- One of three clamps that lock a motor's angle sensor after it has been turned to its zero. Radii are from the motor's axis.
- Sensor: a flange out to 18.5 mm, and above it a body out to 16.5 mm.
- Housing: an M3 thread at 22.5 mm, and a raised land from 25 to 27.5 mm. The sensor's flange stands 0.2 mm above the land.
- The screw must press on both flange and land, with the flange always gripped.
- With the screw loosened, the sensor must turn freely.
- Vibration, but hardly any torque on the sensor. Dry, up to about 100 °C.
- 3,000 a year.

A round clamp works in any position, so nobody has to align it while holding the sensor at its zero. At 11 mm across it reaches in to 17 mm. That covers 1.5 mm of the flange and stays 0.5 mm clear of the body. Outward it covers the whole land.

As the screw tightens, the clamp meets the flange first and then tips onto the land, by 0.2 mm over 9 mm, or a little over a degree. The 3.4 mm hole lets it tip round the M3 screw.

An ordinary M3 washer, 7 mm across, would end 0.5 mm short of the flange. This one is 3 mm thick. It is turned from free-cutting steel bar and zinc plated against rust. The chamfer on its bearing face is only 0.2 mm, to keep the grip on the narrow flange.

The model, in FreeCAD:

```python
"""Resolver clamp. A round strap clamp: it lies on the flange of the resolver, the motor's angle sensor, and its screw tips it about a degree onto the housing's land.

The z axis is the clamp's own, 22.5 mm from the motor's; z = 0 is the bearing face, and the screw's head is at the top.
"""

import FreeCAD as App
import Part
from FreeCAD import Vector

CLAMP_D, CLAMP_T, CLAMP_HOLE, CLAMP_EDGE = 11, 3, 3.4, 0.2


clamp = Part.makeCylinder(CLAMP_D / 2, CLAMP_T)
clamp = clamp.makeChamfer(CLAMP_EDGE, [e for e in clamp.Edges if e.CenterOfMass.z < 0.001])
clamp = clamp.cut(Part.makeCylinder(CLAMP_HOLE / 2, CLAMP_T + 2, Vector(0, 0, -1)))

result = clamp
Part.show(result)
```
